- One of two rollers that drive a 4.7 mm flexible cord between them. Both must turn at equal speed; only one is driven.
- Datum: the cord's centreline, Z = 0. Axes 16 mm apart.
- Case floor: Z −7 to −5.5, hole 8.7 mm. Lid: Z 5.5 to 7, hole 3.6 mm.
- Silicone tyre: 14.6 mm across, Z −3.3 to 3.3, with a 3.4 mm square bore.
- Drive key from below: 6 mm long, 2.4 mm wide at Z −7.5, narrowing 6 degrees a side to its end at Z −4.6. It pushes up with 7 to 12 N and must carry no side load.
- Pinch 15 N, torque 0.09 N m, 68 rpm.
- Single use, unlubricated. 2,000 a year.

Gearing the rollers to each other drives the cord from both sides with one key. Axes 16 mm apart give 20 teeth of module 0.8. The gear is 2 mm thick and lies below the tyre, 0.95 mm clear of the cord. Both rollers are the same piece; the second is fitted half a tooth round.

Acetal runs dry in the case, so the journals are moulded on: 8.4 mm in the floor and 3.3 mm in the lid, each with 0.3 mm of play. The key's slot has 0.3 mm of play too, and the key bottoms in it. That doesn't keep the pinch out of the drive: under torque the key bears on both flanks and centres the roller on itself, so twice a turn, when the flanks face the cord, it takes the floor journal's half of the pinch, about 7.5 N, where no side load is allowed. More play doesn't cure this, and a stronger shaft would only bear the load. Nor does a loose disc between key and roller, which slides along the key one way and in the roller the other way (an Oldham coupling). 90 N mm puts at least 15 N on each end of a key 6 mm long. At a friction of about 0.2, dry acetal on steel, the flanks then hold the disc with 2 x 15 x 0.2 = 6 N, and the key's upward push adds 1.4 to 2.4 N. When the key points at the cord, that is as much as the 7.5 N which the disc should keep off it. A disc of PTFE-filled acetal, at about 0.15, would still leave over 5 N.

So the key isn't free of side load, and no coupling that slides dry would free it. The lead engineer has to choose. Either the key may bear the load, once the drive's designer has checked shaft, bearings and seal for about 13 N: gear mesh and cord add to the pinch, which makes some 9 N away from the cord and 9 N along it. Or a rubber coupling is developed and tried, which gives instead of sliding, but winds up under torque and still leaves some load. The roller has the key's slot in itself and the 8.4 mm journal, which suit the first choice.

Between them a 3.8 mm square stretches the tyre's bore by 0.4 mm and turns it without glue. With 15 N at mid-span of about 12 mm it sees 5 MPa on its flats and, as it turns, 7 MPa at its corners. On the driven roller the key's spring lifts the square's end against the lid, which leaves 0.2 mm under the gear. Gear and slot form in one mould half, the square in the other.

The model, in CadQuery:

```python
"""Feed roller. The driven roller and its mate are alike, and geared to each other."""

import math
import cadquery as cq

DOG_TOP = -7.5  # where the drive key is KEY_W wide
KEY_W = 2.4
KEY_TAPER = 6
KEY_D = 6
KEY_TOP = -4.6
CASE_Z = 7
CASE_WALL = 1.5
CASE_IN = CASE_Z - CASE_WALL
AXLE_D = 3.3
JOURNAL_D, RUN_PLAY, END_PLAY = 8.4, 0.3, 0.2  # the key's spring lifts the driven roller against the lid
ROLLER_MODULE = 0.8
ROLLER_TEETH = 20
ROLLER_SQUARE = 3.8
TYRE_W = 6.6


def slope(degrees):
    return math.tan(math.radians(degrees))


def rounded_square(width, r):
    return cq.Sketch().rect(width, width).vertices().fillet(r)


def gear(module, teeth, backlash, z, height):
    """An involute spur gear, 20 degrees, with a tooth on +X."""
    pitch_r = module * teeth / 2
    base_r, tip_r, root_r = pitch_r * math.cos(math.radians(20)), pitch_r + module, pitch_r - 1.25 * module

    def involute(r):
        angle = math.acos(min(base_r / r, 1))
        return math.tan(angle) - angle

    def at(r, side, k):
        half = (math.pi * module / 2 - backlash) / (2 * pitch_r) + involute(pitch_r) - involute(r)
        a = 2 * math.pi * k / teeth + side * half
        return r * math.cos(a), r * math.sin(a)

    line = cq.Workplane("XY", origin=(0, 0, z)).moveTo(*at(root_r, -1, 0))
    for k in range(teeth):
        if k > 0:
            line = line.lineTo(*at(root_r, -1, k))
        line = (
            line.threePointArc(at(pitch_r, -1, k), at(tip_r, -1, k))
            .lineTo(*at(tip_r, 1, k))
            .threePointArc(at(pitch_r, 1, k), at(root_r, 1, k))
        )
    return line.close().extrude(height)


def key_half(z):
    """Half the tapered key's width at z."""
    return KEY_W / 2 - (z - DOG_TOP) * slope(KEY_TAPER)


def key_socket(play, floor):
    """The tapered slot for the drive key, with a lead-in."""
    mouth = -CASE_Z + 0.4
    half = [
        (key_half(floor) + play / 2, floor),
        (key_half(mouth) + play / 2, mouth),
        (key_half(mouth) + play / 2 + 0.4, -CASE_Z),
    ]
    return (
        cq.Workplane("XZ")
        .polyline([*half, *((-x, z) for x, z in half[::-1])])
        .close()
        .extrude(KEY_D / 2 + 0.3, both=True)
    )


gear_bottom = -CASE_IN + END_PLAY
gear_top = -TYRE_W / 2
journal_bottom = -CASE_Z + 0.1

journal = (
    cq.Workplane("XY", origin=(0, 0, journal_bottom))
    .circle(JOURNAL_D / 2)
    .extrude(gear_bottom - journal_bottom)
)

square_h = CASE_IN - gear_top
inset = square_h * slope(0.5)
square = (
    cq.Workplane("XY", origin=(0, 0, gear_top))
    .placeSketch(
        rounded_square(ROLLER_SQUARE, 0.4),
        rounded_square(ROLLER_SQUARE - 2 * inset, 0.4 - inset).moved(cq.Location(cq.Vector(0, 0, square_h))),
    )
    .loft(ruled=True)
)

axle = cq.Workplane("XY", origin=(0, 0, CASE_IN)).circle(AXLE_D / 2).extrude(CASE_Z - 0.6 - CASE_IN)

result = (
    gear(ROLLER_MODULE, ROLLER_TEETH, 0.15, gear_bottom, gear_top - gear_bottom)
    .union(journal)
    .union(square)
    .union(axle)
    # The key bottoms here, with play beside it
    .cut(key_socket(RUN_PLAY, KEY_TOP))
)
```
